This housing ends a welding robot's forearm, carries the tilting wrist from one side and holds its gears in oil; 400 a year. Datum is the wrist centre: x forward, y along the tilt axis, z up, in mm.

- Forearm: face at x -112, y 20 to 113, z ±46; can be drilled and tapped.
- Tilt bearing: crossed roller 60 × 76 × 8, at y 62 to 70, clearance 0 to 0.015. A 92 mm steel retainer clamps its outer ring from the -y side.
- Two ring gears, 70 across, y 70 to 102. A cover with a round spigot closes the room at y 108.
- Two pinions along x at (y 85.5, z 22) and (y 89, z -22), in 28 mm bearings between x -112 and -52; heads reach x -14.

Keep y above 20 for a cable, and above 50 within 75 of the tilt axis. Load is 300 N, 100 ahead of centre. It warms to 60 °C.

Crossing bores inside a curved, one-sided shell suit a casting: A356, sand-cast with a core through the gear room, then milled. At 400 a year a pattern pays, and carving each from a block would waste most of it.

The gear room is bored to 73 mm, 1.5 mm clear of the ring gears. The pinion bores are 28 mm; at the O-ring steps in their mouths, 12 mm of metal is left between them.

The tilt bearing has little clearance, so its seat grips by only 0.02 mm. At 60 °C aluminium outgrows steel by 9.5e-6 × 76 × 40 = 0.029 mm and lets go. The retainer's face is therefore cut so that the ring stands 0.15 mm proud and is always clamped, with twelve M3 threads round it.

At the forearm face 300 N × 0.212 m = 64 N m. Four of the six M5 screws stand at z ±36, so each of the upper two takes about 440 N. Behind the bearing the inner wall sweeps back to y 21, clear of the cable.

The part in CadQuery (millimetres):

```python
"""Wrist housing."""

import math
import cadquery as cq

FOREARM_LENGTH = 860
STOCK = 3  # on the machined faces of castings
DRAFT = 2
LEAD_IN = 0.5
GRIP = 0.02  # interference of a press fit
NIP = 0.15  # a clamped bearing ring stands so far proud of its housing, twice the tolerance of its width

AX = cq.Plane((0, 0, 0), (0, 1, 0), (1, 0, 0))
AY = cq.Plane((0, 0, 0), (1, 0, 0), (0, 1, 0))


def polar(radius, angle):
    return radius * math.cos(math.radians(angle)), radius * math.sin(math.radians(angle))


def circle(pcd, count, start=0.0):
    return [polar(pcd / 2, start + 360 * k / count) for k in range(count)]


def rods(frame, points, d, z0, z1):
    return cq.Workplane(frame).workplane(offset=z0).pushPoints(points).circle(d / 2).extrude(z1 - z0)


def rib(x, y0, y1, z0, z1, mid, *radii):
    """A section across x, widest at height mid and drafted from there; radii at (y1, z1), (y0, z1), (y0, z0), (y1, z0)."""
    up, down = (math.tan(math.radians(DRAFT)) * h for h in (z1 - mid, mid - z0))
    points = [cq.Vector(x, y, z) for y, z in ((y1, mid), (y1 - up, z1), (y0 + up, z1), (y0, mid), (y0 + down, z0), (y1 - down, z0))]
    edges, last = [], points[0]
    for k, r in enumerate((radii[0], radii[1], 0, radii[2], radii[3], 0), 1):
        corner = points[k % 6]
        a, b = (corner + (points[n % 6] - corner).normalized() * r for n in (k - 1, k + 1))
        edges.append(cq.Edge.makeLine(last, a))
        if r:
            edges.append(cq.Edge.makeBezier([a, a + (corner - a) * 0.55, b + (corner - b) * 0.55, b]))
        last = b
    return cq.Wire.assembleEdges(edges)


def lofted(rows, count=20):
    """A smooth solid through rows of rib sizes, resampled evenly on curves that never overshoot them."""
    spans = [math.hypot(b[0] - a[0], max(abs(v - u) for u, v in zip(a[1:5], b[1:5]))) for a, b in zip(rows, rows[1:])]
    rates = [[(v - u) / h for u, v in zip(a, b)] for a, b, h in zip(rows, rows[1:], spans)]
    slopes = [rates[0], *([2 * p * q / (p + q) if p * q > 0 else 0 for p, q in zip(a, b)] for a, b in zip(rates, rates[1:])), rates[-1]]
    ribs = []
    for i in range(count):
        s, k = i * sum(spans) / (count - 1), 0
        while k < len(spans) - 1 and s > spans[k]:
            s, k = s - spans[k], k + 1
        t, h = s / spans[k], spans[k]
        ribs.append(rib(*((1 + 2 * t) * (1 - t) ** 2 * a + t * (1 - t) ** 2 * h * p + t * t * (3 - 2 * t) * b + t * t * (t - 1) * h * q
                          for a, b, p, q in zip(rows[k], rows[k + 1], slopes[k], slopes[k + 1]))))
    return cq.Workplane(obj=cq.Solid.makeLoft(ribs))


FOREARM_HALF = 45
TUNNEL_SIDE = 21
WRIST_JOINT = 748
FOREARM_OUT = 113
HYPOID_OFFSET, J5_PINION_Y, J6_PINION_Y = 22, 85.5, 89
PINION_AXES = [(J5_PINION_Y, HYPOID_OFFSET), (J6_PINION_Y, -HYPOID_OFFSET)]
WRIST_INNER_SCREWS = [(y, s * 36) for y in (28, 38.5) for s in (1, -1)]
WRIST_OUTER_SCREWS = [(104, 6), (104, -5)]
WRIST_DOWELS = [(37, 20), (72, -34)]
WRIST_D, WRIST_REAR, WRIST_INNER, WRIST_OUTER, GEAR_ROOM_D = 92, WRIST_JOINT - FOREARM_LENGTH, 62, 108, 73
WRIST_BEARING_D, WRIST_BEARING_WIDTH = 76, 8
PINION_BEARING_D = 28
PINION_FLOOR = -52
RETAINER_PCD = 84
HUB_END = WRIST_INNER + WRIST_BEARING_WIDTH
WRIST_SEAT = WRIST_BEARING_D - GRIP
J5_FACE = WRIST_INNER + NIP
J5_RETAINER_SCREWS = circle(RETAINER_PCD, 12, 15)
WRIST_COVER_SCREWS = [*(polar(41.5, s * a) for a in (20, 65, 110) for s in (1, -1)), (-49, 8), (-49, -8)]
WRIST_ROWS = [(WRIST_REAR + 4, 52, FOREARM_OUT - 1), (-90, 54, FOREARM_OUT - 1), (-60, 61, WRIST_OUTER + 2), (-12, 61, WRIST_OUTER + 2)]  # along, inner and outer face

# skin
flange_rib = rib(WRIST_REAR - STOCK, TUNNEL_SIDE, FOREARM_OUT, -FOREARM_HALF - 1, FOREARM_HALF + 1, 0, 20, 5, 5, 20)
flange = cq.Workplane(obj=cq.Solid.extrudeLinear(flange_rib, [], cq.Vector(16, 0, 0))).intersect(
    cq.Workplane("XY").center(WRIST_REAR - STOCK + 7.5, 67).rect(15, 100).extrude(50, both=True, taper=DRAFT / 2)
)
sweep_in = (
    cq.Workplane("XY")
    .moveTo(WRIST_REAR + 10, TUNNEL_SIDE + 3)
    .threePointArc((-84, 48), (-54, 63))
    .lineTo(-54, 70)
    .lineTo(WRIST_REAR + 4, 70)
    .lineTo(WRIST_REAR + 4, TUNNEL_SIDE + 3)
    .close()
    .extrude(26, both=True, taper=DRAFT / 2)
)
housing = (
    lofted([(x, inner, outer, -FOREARM_HALF, FOREARM_HALF, 0, r, 6, 6, r) for (x, inner, outer), r in zip(WRIST_ROWS, (20, 20, 16, 5))], count=8)
    .union(flange)
    .union(rods(AY, [(0, 0)], WRIST_D + 2, WRIST_INNER - STOCK, WRIST_OUTER + STOCK))
    .union(sweep_in)
)

# forearm face
housing = housing.cut(cq.Workplane(AX).workplane(offset=WRIST_REAR - STOCK).center(67, 0).rect(100, 100).extrude(STOCK))

# pinion ways, with bearing seats and O-ring steps
pinion_step = WRIST_REAR + 0.75 * 1.5
pinion_r = PINION_BEARING_D / 2
pinion_way = (
    cq.Workplane("XY")
    .polyline([
        (WRIST_REAR, 0),
        (WRIST_REAR, pinion_r + 1.35 * 1.5),
        (pinion_step, pinion_r + 1.35 * 1.5),
        (pinion_step, pinion_r + LEAD_IN),
        (pinion_step + LEAD_IN, pinion_r),
        (PINION_FLOOR, pinion_r),
        (PINION_FLOOR, 10),
        (-12, 10),
        (-12, 0),
    ])
    .close()
    .revolve(360, (0, 0), (1, 0))
)
for y, z in PINION_AXES:
    housing = housing.cut(pinion_way.translate((0, y, z)))

# screws and dowels of the forearm joint
housing = (
    housing
    .cut(rods(AX, WRIST_INNER_SCREWS, 9.5, WRIST_REAR + 13, WRIST_REAR + 10))  # M5 head seats
    .cut(rods(AX, WRIST_INNER_SCREWS, 5.5, WRIST_REAR + 10, WRIST_REAR))  # M5 clearance holes
    .cut(rods(AX, WRIST_OUTER_SCREWS, 5, WRIST_REAR, WRIST_REAR + 9.6))  # M5 threads
    .cut(rods(AX, WRIST_OUTER_SCREWS, 4.2, WRIST_REAR + 9.6, WRIST_REAR + 12))
    .cut(rods(AX, WRIST_DOWELS, 5, WRIST_REAR, WRIST_REAR + 7))  # dowel holes
)

# cover face
housing = housing.cut(
    cq.Workplane(AY).workplane(offset=WRIST_OUTER).rect(118, 112).extrude(STOCK + 1).edges("|Y").fillet(10)
)

# retainer face, J5 bearing seat, shoulder bore and cover seat
bearing_step = WRIST_INNER + 0.75
bearing_r = WRIST_SEAT / 2
cover_step = WRIST_OUTER - 0.75 * 1.5
cover_r = GEAR_ROOM_D / 2
room = (
    cq.Workplane("XY")
    .polyline([
        (0, WRIST_INNER - STOCK),
        (WRIST_D / 2 + 3, WRIST_INNER - STOCK),
        (WRIST_D / 2 + 3, J5_FACE),
        (bearing_r + 1.35, J5_FACE),
        (bearing_r + 1.35, bearing_step),
        (bearing_r + LEAD_IN, bearing_step),
        (bearing_r, bearing_step + LEAD_IN),
        (bearing_r, HUB_END),
        (71 / 2, HUB_END),
        (71 / 2, HUB_END + 3),
        (cover_r, HUB_END + 3),
        (cover_r, cover_step - LEAD_IN),
        (cover_r + LEAD_IN, cover_step),
        (cover_r + 1.35 * 1.5, cover_step),
        (cover_r + 1.35 * 1.5, WRIST_OUTER + STOCK),
        (0, WRIST_OUTER + STOCK),
    ])
    .close()
    .revolve(360, (0, 0), (0, 1))
)
housing = housing.cut(room)

# threads for the retainer, M3, and the cover, M4
housing = (
    housing
    .cut(rods(AY, J5_RETAINER_SCREWS, 3, J5_FACE, WRIST_INNER + 6))
    .cut(rods(AY, J5_RETAINER_SCREWS, 2.5, WRIST_INNER + 6, WRIST_INNER + 7.5))
    .cut(rods(AY, WRIST_COVER_SCREWS, 4, WRIST_OUTER, WRIST_OUTER - 8.4))
    .cut(rods(AY, WRIST_COVER_SCREWS, 3.3, WRIST_OUTER - 8.4, WRIST_OUTER - 10.5))
)

result = housing
```
